An inspection robot has a floor plate and, above it, a plate that carries electronics. A support at each of the four corners joins them and also holds the outer covers. Datum: centre of the support's foot; X outward, Y along the robot, Z up.

1. The floor plate lies at Z 0 and the upper plate's underside at Z 204. Each has a 9 mm hole on the axis for an M8 screw.
2. Covers bear on 14 mm rubber pads in the plane X 10. Two M4 cover screws enter at Z 76 and 144, and one M4 panel screw at Z 195.
3. At two corners the cover screws lie at Y −10 and the panel screw at Y +10. At the other two the signs are reversed.
4. Load: 100 N down on each support, shocks included.
5. Indoor use, some damp. 600 a year.

The load is trivial: 100 N on an 800 mm² section is 0.13 MPa. The screws and pads set the size. I saw the post from 20 x 40 mm aluminium flat bar, 204 mm long, so that only the ends and the threads need work.

The 40 mm face gives each 14 mm pad full support: a pad centred 10 mm off the middle ends 3 mm inside the edge. The 20 mm depth takes M4 threads 14 mm deep without breaking through. Each end has an M8 thread, 17 mm deep, on the axis.

The corners need two mirrored hole patterns. I drill both into every post, six M4 holes in all, so one piece fits everywhere and can't be put in the wrong corner. Three holes stay empty. The side holes pass the upper M8 thread with 4 mm of metal between them.

The model, in CadQuery:

```python
"""Post. The holes for the covers are drilled on both halves of its face, so that one post suits all four corners."""

import cadquery as cq

COVER_SCREW_Y, COVER_SCREW_Z = 123, (172, 240)                       # behind the side panels
PANEL_SCREWS = [(103, 291), (124, 70)]
FLOOR_Z = 90
FLOOR_T = 6
FLOOR_TOP = FLOOR_Z + FLOOR_T
TOP_Z = 300
POST_AT, POST_SIZE, POST_H = (184.2, 113), (20, 40), TOP_Z - FLOOR_TOP
PITCH = {3: 0.5, 4: 0.7, 5: 0.8, 6: 1, 8: 1.25}


def drill(body, face, points, d, depth):
    return body.faces(face).workplane(origin=(0, 0, 0)).pushPoints(points).hole(d, depth)


def tap(body, face, points, m, depth):
    """A blind thread, drilled three pitches deeper."""
    body = drill(body, face, points, m, depth)
    return drill(body, face, points, round(m - PITCH[m] + 0.01, 1), depth + 3 * PITCH[m])


post = cq.Workplane("XY").box(*POST_SIZE, POST_H, centered=(True, True, False))
post = tap(post, ">Z", [(0, 0)], 8, 17)
post = tap(post, "<Z", [(0, 0)], 8, 17)
holes = [(COVER_SCREW_Y, z) for z in COVER_SCREW_Z] + [PANEL_SCREWS[0]]
post = tap(post, ">X", [(s * (y - POST_AT[1]), z - FLOOR_TOP) for y, z in holes for s in (1, -1)], 4, 14)

result = post
```
